Racks of lab plates are lifted on and off a robot's painted plastic deck many times a day. Design the small seat that a rack's floor rests on.

- Each seat lies in a round pocket in the deck, 25.8 mm across and 1.5 mm deep.
- The rack's underside must end up 1.5 mm above the deck. Its landing spot is 25 mm across.
- Below the pocket are 2.5 mm of deck with a 4.5 mm hole on the pocket's centre, then an aluminium plate with an M4 thread.
- A full rack weighs 60 N and may come down on one seat first.
- The rack slides a little as it finds its place, and must not be scratched or catch on an edge.
- Wiped with 70% ethanol.
- Six per machine, 2,400 a year.

Acetal slides well, doesn't scratch the rack and stands ethanol, so the seat is turned and parted from acetal bar. At 25.4 mm across it drops into the pocket with 0.2 mm all round. At 3 mm high it stands 1.5 mm proud.

One M4 countersunk screw through the middle clamps seat and deck to the aluminium plate. The 9.4 mm countersink takes the screw's whole head, so it ends level with the surface and doesn't hold the rack up.

A 1 mm chamfer round the top lets a sliding rack ride up instead of catching. What is left to stand on is a ring from 9.4 to 23.4 mm, about 360 mm². Even a whole rack on one seat presses with only 60 / 360 = 0.17 MPa.

The model, in CadQuery:

```python
"""Seat disc."""

import cadquery as cq

DISC_D = 25.4
DISC_H = 3
CLEAR = {2: 2.4, 2.5: 2.9, 3: 3.4, 4: 4.5}
SINK = {2: 4.4, 3: 6.3, 4: 9.4}


def sink(body, points, d):
    """Clearance holes, countersunk for ISO 7046 heads."""
    return (
        body.faces(">Z")
        .workplane(origin=(0, 0, DISC_H))
        .pushPoints(points)
        .cskHole(CLEAR[d], SINK[d], 90)
    )


disc = (
    cq.Workplane("XY")
    .circle(DISC_D / 2)
    .extrude(DISC_H)
    .faces(">Z")
    .edges()
    .chamfer(1)
)

result = sink(disc, [(0, 0)], 4)
```
